- Two of these, alike, hold a pair of toothed flanges together in a robot's shoulder. The teeth carry the twist; the clamp keeps them in mesh.
- Datum: the flanges' common axis and the plane where they meet.
- Each flange has a lip 126 mm across. Its back starts 2.25 mm from the plane and slopes at 30° down to a neck 119 mm across.
- The bodies' shoulders stand 7 mm either side of the plane.
- A rubber band is rolled over the clamp afterwards, so nothing may stand out past 149 mm across.
- Load: 330 N m in bending or twist, and up to 735 N m for a moment in a fault.
- It must come off for service with a hex key from outside.
- 24,000 a year.

Both halves come from one turned ring, split with a 3 mm gap so that the screws can always draw it tighter. Each half has a clearance hole at one end and an M5 thread at the other, so one part serves both sides.

The groove's flanks match the lips at 30°. Its bore clears the neck by 0.5 mm and its root clears the rim by 0.4 mm, so only the flanks touch. An M5 screw at 4 N m pulls about 4 / (0.2 × 0.005) = 4 kN. Round the ring that presses inward with 2π × 4 = 25 kN, half on each flank. With friction of 0.15 the flanges meet with 12.6 / tan 38.5° = 16 kN. Bending of 330 N m asks for 2 × 330 / 0.061 = 10.8 kN. The fault's 735 N m asks for 24 kN, so the flanges may part for a moment; that is to be tested.

The ring is 148 mm across and 11 mm wide. The 9 mm slot for the screw head leaves 1 mm cheeks beside it. This is the weakest place, and the reason for 7075-T6.

The model, in build123d:

```python
"""Large clamp half."""

import math
from collections import namedtuple
from types import SimpleNamespace as Sizes
from build123d import *

LEAD_IN = 0.4
PITCH = {2: 0.4, 3: 0.5, 4: 0.7, 5: 0.8, 6: 1, 8: 1.25}
CLEAR = {2: 2.4, 3: 3.4, 4: 4.5, 5: 5.5, 6: 6.6, 8: 9}
HEAD = {2: 3.8, 3: 5.5, 4: 7, 5: 8.5, 6: 10, 8: 13}
WAVE_T = 1.2
HUB_POCKET = 7
NOTCH_DEPTH = 6.5
PIN_D = 6
PIN_HEAD_D = 11
SEAL_W = 4
TUBE_STOP = 0.8
BAND_T = 1.5
BAND_SINK = 0.5
SLIDE_T = 0.8
CLAMP_GAP, CLAMP_W, CLAMP_SPLIT, CLAMP_SEAT = 14, 11, 3, 6.5
LIP_HALF, LIP_DEPTH, FLANK = 2.25, 3.5, math.tan(math.radians(30))
TOOTH_FACE = 0.95
SLEEVE_GAP = 10
SPIGOT_R = 40


def joint_size(**given):
    """The sizes of one of the robot's joints; the clamp uses only r, band_r and lip_r."""
    j = Sizes(**given)
    j.inner, j.band_r, j.lip_r = j.r - j.wall, j.r - BAND_SINK - BAND_T, j.r - 13
    j.port_r, j.port_bore = j.r - 0.5, j.r - 21 if j.clamped else SPIGOT_R - 2
    j.output = -j.skirt - (SLIDE_T + CLAMP_GAP / 2 if j.clamped else SLEEVE_GAP)
    j.face = j.output + (TOOTH_FACE if j.clamped else 0)
    j.shoulder = j.spline + j.gear_l
    j.rear, j.front = j.shoulder + SEAL_W + j.retainer_t, j.spline - j.bearing_w
    j.boss, j.front_seal = j.rear + j.bearing_w + j.boss_lip, j.front - WAVE_T - j.front_seal_w
    j.nose = j.front_seal - TUBE_STOP - j.tube_bond
    j.pin_r, j.plate_r = j.stator_r + PIN_HEAD_D / 2, j.inner - 1
    j.star_r, j.star_bore, j.ring_r = j.pin_r - PIN_D / 2 - 0.3, j.shaft_r + 4, j.shaft_r + 9.5
    j.hub_bore, j.hub_seat, j.hub_stop = j.shaft_r - 0.5, j.star_bore - 0.08, j.deck - j.stack + HUB_POCKET
    j.post_top, j.boss_r = j.deck + j.post, j.plate_r - NOTCH_DEPTH - 4.5
    j.gear_grip = j.gear_l - j.spline_t - 1
    return j


ARM_SHAFT = dict(kit="Arm", clamped=True, shaft_r=12.5, shaft_bore=10.5, bearing="6805", bearing_r=18.5, bearing_w=7, land_r=15, boss_wall=4, boss_lip=1.5,
                 retainer_t=0.8, retainer_w=2, retainer_groove=0.5, front_seal_r=16, front_seal_w=4, nose_r=19, tube_bond=5, lining_r=22,
                 tube_r=10, tube_bore=9, tube_bearing="6704", tube_bearing_r=13.5, star_root=26, groove_r=15.65, clip_t=1.5, set_at=240, port_bus_r=2.6)
LARGE = joint_size(name="Large", r=76, wall=4, skirt=82 - SLIDE_T, port=80, blend=6, top=86, rim=52.5, slant=18, crown=11, post_r=67, posts=(30, 90, 150, 210, 270, 330), post=58,
                   gear=32, spline=-74, gear_l=44, gear_r=71, pitch_r=40.6, spline_r=55, spline_t=14, roller=4, bolt=5, bolts=12, gear_bolt_r=66, gear_bolt_l=40, flange_bolt_r=50, flange_bolt_l=30, flange_grip=8,
                   web=5, floor=-11, deck=20, stator_r=50, bore_r=32, magnet_r=27, stack=30, brake_at=120, leads_at=180, readers_at=240,
                   leg_r=57.5, legs=(30, 210, 150, 330), bosses=(0, 70, 136, 224, 290), guard=15, grommet_r=7.5, bundle_r=2.6, **ARM_SHAFT)


def corners(points):
    """Corners (x, y) or (x, y, radius) of a closed outline, each as (start, middle, end, centre); a negative radius is a chamfer."""
    out = []
    for before, here, after in zip(points[-1:] + points[:-1], points, points[1:] + points[:1]):
        p, r = Vector(here[:2]), here[2] if len(here) > 2 else 0
        a, b = (Vector(before[:2]) - p).normalized(), (Vector(after[:2]) - p).normalized()
        if r > 0:
            half, way = math.acos(a.dot(b)) / 2, (a + b).normalized()
            centre = p + way * (r / math.sin(half))
            out.append((p + a * (r / math.tan(half)), centre - way * r, p + b * (r / math.tan(half)), centre))
        else:
            out.append((p - a * r, None, p - b * r, None))
    return out


def outline(points, plane=Plane.XY):
    ends, edges = corners(points), []
    for (start, middle, end, _), following in zip(ends, ends[1:] + ends[:1]):
        if (end - start).length > 1e-6:
            edges.append(Edge.make_line(start, end) if middle is None else Edge.make_three_point_arc(start, middle, end))
        if (following[0] - end).length > 1e-6:
            edges.append(Edge.make_line(end, following[0]))
    face = Face(Wire(edges))
    return plane * (face if face.normal_at().Z > 0 else -face)


def section(points):
    """Half a section (r, z), to revolve about z."""
    return outline(points, Plane.XZ)


Bore = namedtuple("Bore", "at along d depth tap pitch thread seat seat_depth sink ream", defaults=[0] * 7)


def tapped(at, along, size, thread, pitch=None):
    pitch = pitch or PITCH[size]
    return Bore(at, along, round(size - pitch, 2), thread + 3 * pitch, size, pitch, thread)


def drilled(bores):
    """The room that these holes take: drill with its point, thread, counterbore and countersink."""
    solids = []
    for b in bores:
        r = b.d / 2
        wide, deep = (b.tap / 2, b.thread) if b.tap else (b.seat / 2, b.seat_depth)
        shelf, top = ([(r, deep), (wide, deep)], wide) if wide else ([], r)
        mouth = shelf + ([(top, b.sink / 2 - top), (b.sink / 2 + 0.5, -0.5)] if b.sink else [(top, -0.5)])
        solids.append(Plane(b.at, z_dir=b.along) * Solid.revolve(section([(0, -0.5), (0, b.depth + (0 if b.ream else 0.3 * b.d)), (r, b.depth), *mouth]), 360, Axis.Z))
    return solids


def clamp_profile(j):
    bore, root, half = j.lip_r - LIP_DEPTH + 0.5, j.lip_r + 0.4, CLAMP_W / 2
    mouth, floor = LIP_HALF + (j.lip_r - bore) * FLANK, LIP_HALF - (root - j.lip_r) * FLANK
    return [(bore, -half), (j.band_r, -half, -LEAD_IN), (j.band_r, half, -LEAD_IN), (bore, half), (bore, mouth), (root, floor), (root, -floor), (bore, -mouth)]


def clamp_screw_r(j):
    return j.lip_r + 5.5


def clamp_holes(j):
    x = clamp_screw_r(j)
    return [Bore((x, CLAMP_SEAT, 0), (0, -1, 0), CLEAR[5], CLAMP_SEAT - 1), tapped((-x, CLAMP_SPLIT / 2, 0), (0, 1, 0), 5, 9.5)]


j = LARGE

with BuildPart() as half:
    revolve(section(clamp_profile(j)), Axis.Z)
    split(bisect_by=Plane.ZX.offset(CLAMP_SPLIT / 2))
    with BuildSketch(Plane.ZX.offset(CLAMP_SEAT)):
        SlotCenterPoint((0, clamp_screw_r(j) + 5), (0, clamp_screw_r(j)), HEAD[5] + 0.5)
    extrude(amount=j.r, mode=Mode.SUBTRACT)
    add(drilled(clamp_holes(j)), mode=Mode.SUBTRACT)

result = half.part
```
